The knob of a push-pull valve screws onto an M6 stem and needs something to jam against. That's this nut.

Datum is the stem's shoulder, 7.35 mm across, where the nut seats. The M6 x 1 end rises 13 mm from there, and its first 1.85 mm is a thread relief. The knob's brass insert, 8 mm across, tightens down on the nut's top face at about 1.5 Nm and wants at least 7 mm of the stem's thread. While that happens a fitter holds the nut with a common thin spanner, from the side. With the knob off, the nut must pass through an M14x1 panel nut, which is 12.9 mm inside. It is visible on the front of a panel and gets handled. 20,000 a year.

Turned and tapped from 6061 bar, then milled for its flats and anodised black, since it shows.

The outside is 11.8 mm, which passes the panel nut with about 0.5 mm a side. The height is 5.2 mm. That leaves 7.8 mm of stem for the knob, and 3.35 mm of the nut's own thread engaged above the relief.

Two flats, 10 mm apart, fit a common spanner. They are open at the lower face and run up about 4.4 mm, ending in a 1.5 mm radius that a cutter leaves by itself. Above them the collar stays round under the knob.

The part in CadQuery (millimetres):

```python
"""Lock nut."""

import cadquery as cq

EDGE = 0.3  # broken edges
TIP_D = 6
COLLAR_D = 11.8
COLLAR_H = 5.2
COLLAR_AF, COLLAR_FLAT_H, COLLAR_RUN_OUT_R = 10, 4.5, 1.5

flats = (
    cq.Workplane("XZ")
    .rarray(COLLAR_AF + COLLAR_D, 1, 2, 1)
    .rect(COLLAR_D, 2 * COLLAR_FLAT_H)
    .extrude(COLLAR_D, both=True)
    .edges("|Y")
    .fillet(COLLAR_RUN_OUT_R)
)

nut = (
    cq.Workplane("XY")
    .circle(COLLAR_D / 2)
    .extrude(COLLAR_H)
    .edges("%CIRCLE")
    .chamfer(EDGE)
    .cut(flats)
    .faces(">Z")
    .workplane()
    .hole(TIP_D)
)

result = nut
```
